This plate closes the rear end of a small loader's frame and carries its counterweight. Take the frame's centre line and the rails' lower edge as datum. Two rails, 12 mm thick and 340 mm high, end in one vertical plane with their inner faces 228 mm either side of centre. An 8 mm deck lies on the rails' top edges and runs on over your plate.

The counterweight is a 70 mm steel slab of 170 kg. It hangs against the rear face on four M20 x 90 bolts, at 160 mm either side of centre and at heights of 70 and 270 mm. Rough ground can triple its weight. The rear also gets bumped in yards, and it lives in mud. We need 200 a year.

The bolts decide the thickness. After 70 mm of counterweight, 20 mm of each M20 bolt is left, so I make the plate 20 mm thick and tap it right through. That gives a full diameter of thread, with no nuts to reach inside the engine bay. Tripled, the counterweight pulls with 5 kN, or 1.25 kN a bolt, which is little for M20; the rest of the thickness is there for bumps.

The plate is a plain S355 rectangle, laser-cut, with nothing to fold. It is 340 mm high, so the deck lands on it and on the rails at one level. It is 520 mm wide: the rails' outer faces are 480 mm apart, so 20 mm stands out at each side as a ledge for an outside fillet weld. The four holes are the only features.

The model, in FreeCAD:

```python
"""Tail plate, drawn in its place on the loader: x = 0 is the frame's centre line, y runs rearward from the front axle and z up from the ground.
The rails end at y = 2420, and their lower edge, the brief's datum, is at z = 460."""

import FreeCAD as App
import Part
from FreeCAD import Vector

PAD_Z, FOOT_T = 445, 15
SILL_Z = PAD_Z + FOOT_T
TAIL_Y = 2420
TAIL_T = 20
DECK_Z = 800
BALLAST_BOLTS = [(x, z) for x in (-160, 160) for z in (530, 730)]

plate = Part.makeBox(520, TAIL_T, DECK_Z - SILL_Z, Vector(-260, TAIL_Y, SILL_Z))
holes = [Part.makeCylinder(20 / 2, TAIL_T + 2, Vector(x, TAIL_Y - 1, z), Vector(0, 1, 0)) for x, z in BALLAST_BOLTS]

result = plate.cut(holes)
Part.show(result)
```
